- Each of two gear shafts in a robot's wrist runs in taper roller bearings; this part keeps their outer rings pressed home.
- Datum: end face of the outermost ring, on the shaft's axis. The ring is 42 mm across and stands 2.25 mm proud of the pocket's floor. Behind it a 55 mm spacer and a second ring reach to the housing's shoulder.
- M5 threads in the floor at (−19, 19) and (19, −19).
- Pocket: 51 mm round, squared out at those two corners.
- The bearing's cage stands out of the ring and needs a 39 mm opening.
- A gear 42 mm across turns from 7.5 mm above the datum.
- The pinion that drives it turns 30 mm off the axis, at (−30, 0) on one shaft and (−27, −12) on the other. Its end washer, 14 mm across, comes down to 5 mm above the datum, and its screw head, 7 mm across, to 1 mm.
- Thrust to hold: 5.5 kN, reversing. Runs in grease.
- 6,000 a year, two per robot.

The clamp must press on the bearing ring whatever the tolerances, so it must never rest on the pocket's floor first. A recess 2 mm deep sits on the ring, which stands 2.25 mm proud. The screws then spring the two ears down through the last 0.25 mm. That needs a springy steel: 42CrMo4 plate, tempered to 35 HRC and laser-cut. I estimate 10 kN left on the ring at 8 kN a screw, against 5.5 kN of thrust; this is to be tested.

The 0.25 mm alone wouldn't cover the tolerances. Each of the two rings may be 0.12 mm narrow and the bore 0.3 mm too deep, 0.54 mm in all; with a plain 55 mm spacer the clamp would then rest on the floor and leave the rings up to 0.29 mm loose. So I ask the spacer's designer to leave it 0.5 mm long, at 55.5 to 55.6 mm, and to have it ground at assembly until the ring stands 2.2 to 2.3 mm proud. Even at the worst the ring stands 2.25 + 0.5 − 0.54 = 2.21 mm proud before grinding.

The spacer between the inner rings must follow. I ask for it 1.3 mm long, at 56.3 mm, because each bearing may be 0.2 mm too wide overall and its inner ring 0.12 mm narrow, which adds up to 0.64 mm for the two. It is ground to its own two bearings, 0.03 mm shorter than the length at which they just lose their play: that difference is their preload, and a greater one would overload them. Both spacers are still drawn without these changes, and must be changed before the clamp is made.

The recess is held within 0.05 mm of its depth, so the gap under the clamp is 0.15 to 0.35 mm. If the force on the ring shrinks in step with the gap, 0.15 mm still leaves 10 × 0.15 / 0.25 = 6 kN. At 0.35 mm it is 10 × 0.35 / 0.25 = 14 kN, less than the two screws' 16 kN, so the ears still come down to the floor.

The recess is bored 42 mm to centre the clamp, and the opening 39 mm for the cage, both in one milling set-up. The land between them carries 10,000 / 191 mm² = 52 MPa, and 14,000 / 191 mm² = 73 MPa at the widest gap.

The plate is 6 mm thick, so it ends 3.5 mm below the turning gear and 1 mm below the pinion's washer, which reaches 1 mm over its edge. The screw heads stand higher, which is why they sit on ears at two opposite corners, outside the gear's circle. The other corners are round.

The part in build123d (millimetres):

```python
"""Pinion clamp. z = 0 is its underside, toward the pocket's floor; the datum, the ring's end face, lies at z = 2."""

import math
from collections import namedtuple
from build123d import *

LEAD = 0.6
Metric = namedtuple("Metric", "pitch core clear head sink key")
M = {
    3: Metric(0.5, 2.5, 3.4, 5.5, 6, 2.5),
    4: Metric(0.7, 3.3, 4.5, 7, 7.5, 3),
    5: Metric(0.8, 4.2, 5.5, 8.5, 10, 4),
    6: Metric(1, 5, 6.6, 10, 11, 5),
    8: Metric(1.25, 6.8, 9, 13, 15, 6),
    10: Metric(1.5, 8.5, 11, 16, 18, 8),
    12: Metric(1.75, 10.2, 13.5, 18, 20, 10),
}
TAPER_OD = 42
CAGE_ROOM = 39
CLAMP_SIDE, CLAMP_T, CLAMP_PILOT, CLAMP_SCREWS = 48, 6, 2, ((-19, 19), (19, -19))  # the pilot's depth is held within 0.05
Z = Vector(0, 0, 1)


def grid(w, h, about=(0, 0)):
    return [(about[0] + i * w / 2, about[1] + j * h / 2) for i, j in ((-1, -1), (1, -1), (1, 1), (-1, 1))]


def outline(corners):
    """A face within corners (x, y) or (x, y, radius)."""
    points, bends = [Vector(*c[:2]) for c in corners], []
    for k, corner in enumerate(corners):
        here, radius = points[k], corner[2] if len(corner) > 2 else 0
        back, on = (points[k - 1] - here).normalized(), (points[(k + 1) % len(points)] - here).normalized()
        if radius:
            half = math.acos(back.dot(on)) / 2
            leg, rise = radius / math.tan(half), radius / math.sin(half) - radius
            bends.append((here + back * leg, here + (back + on).normalized() * rise, here + on * leg))
        else:
            bends.append((here,))
    edges = []
    for bend, following in zip(bends, bends[1:] + bends[:1]):
        if len(bend) == 3:
            edges.append(Edge.make_three_point_arc(*bend))
        edges.append(Edge.make_line(bend[-1], following[0]))
    return Face(Wire(edges))


def turned(profile, plane=Plane.XY):
    """A solid of revolution about the plane's normal, from corners (radius, height)."""
    return plane * Solid.revolve(Plane.XZ * outline(profile), 360, Axis.Z)


def facing(at, axis):
    return Plane(Vector(at), z_dir=axis)


class Seat(namedtuple("Seat", "at axis steps stock cored", defaults=(0, 0))):
    """A stepped bore. steps: (diameter, depth), or (diameter, depth, "H7") for a fit with a lead-in."""

    def solids(self):
        profile, top = [(0, self.stock)], self.stock
        for d, depth, *fit in self.steps:
            profile += [(d / 2 + LEAD, top), (d / 2, top - LEAD)] if fit else [(d / 2, top)]
            profile.append((d / 2, top := -depth))
        return [turned(profile + [(0, top)], facing(self.at, self.axis))]


def machine(features):
    """Cuts the features from the part that is being built."""
    for feature in features.values():
        add(feature.solids(), mode=Mode.SUBTRACT, clean=False)


Blank = namedtuple("Blank", "rim window screws size")  # rim and window: corners, or a diameter
PINION_CLAMP = Blank([(x, y, 5 if x * y < 0 else CLAMP_SIDE / 2) for x, y in grid(CLAMP_SIDE, CLAMP_SIDE)], CAGE_ROOM - 2, CLAMP_SCREWS, 5)
CLAMP_SEAT = dict(cup_seat=Seat((0, 0, 0), -Z, ((TAPER_OD, CLAMP_PILOT, "H7"), (CAGE_ROOM, CLAMP_T + 0.5)), 0, PINION_CLAMP.window))
blank = PINION_CLAMP
thickness = CLAMP_T
features = CLAMP_SEAT

with BuildPart() as part:
    with BuildSketch():
        for edge, mode in ((blank.rim, Mode.ADD), (blank.window, Mode.SUBTRACT)):
            if isinstance(edge, list):
                add(outline(edge), mode=mode)
            else:
                Circle(edge / 2, mode=mode)
        with Locations(*blank.screws):
            Circle(M[blank.size].clear / 2, mode=Mode.SUBTRACT)
    extrude(amount=thickness)
    machine(features)

result = part.part
```
